- Tells a pump's controller that the carriage is near the top, by entering a slotted optical sensor.
- Datum: the carriage's underside and its flat rear face, with the carriage at its upper stop (mm).
- Fixing: two M3 threads in the rear face, 14 apart, 4 above the underside.
- Sensor: above the midpoint of those threads. Its fork opens downward, from 66.5 to 75; the slot is 3.4 wide, centred 0.5 behind the rear face.
- The sensor's deck has its underside at 73.5; the vane is to stay below it.
- A fixed block passes 1 in front of the rear face's plane and 4.5 to the right of the midpoint.
- No load but its own weight. Must be opaque and stay flat.
- One per pump, 1,000 pumps a year.

Only a flat strip is needed, so it is laser cut from 1 mm stainless 304 and tumbled, with no bend to set. On the carriage's rear face, 1 mm of sheet lies in the middle of the sensor's slot, with 1.2 mm on each side.

The foot is 24 x 8 mm and has two 3.4 mm holes. From it a flag 8 mm wide rises to 71.5 mm. At the upper stop that puts 5 mm of flag into the fork and leaves 2 mm below the deck. Half its width is 4 mm, so it passes the block with 0.5 mm to spare at the side as well as 1 mm behind it.

All corners are rounded by 1 mm, as the flag stands free where hands work during assembly.

CAD program (CadQuery, mm):

```python
"""Home vane, drawn lying flat: y is the height above the carriage's underside, and the face at z = 1 lies on the carriage's rear face.
The midpoint of the two threads is at x = -20.5."""

import cadquery as cq

CLEAR = {1.6: 1.8, 3: 3.4, 4: 4.5}
CARRIAGE_T = 8
VANE_T, VANE_W, VANE_X, VANE_TOP = 1, 8, -20.5, 71.5
VANE_SCREWS = [(VANE_X + x, CARRIAGE_T / 2) for x in (-7, 7)]

upright = cq.Workplane("XY", origin=(VANE_X, 0, 0)).box(
    VANE_W, VANE_TOP, VANE_T, centered=(True, False, False)
)

vane = (
    cq.Workplane("XY", origin=(VANE_X, 0, 0))
    .box(3 * VANE_W, CARRIAGE_T, VANE_T, centered=(True, False, False))
    .union(upright)
    .edges("|Z")
    .fillet(1)
    .faces(">Z")
    .workplane(origin=(0, 0, 0))
    .pushPoints(VANE_SCREWS)
    .hole(CLEAR[3])
)

result = vane
```
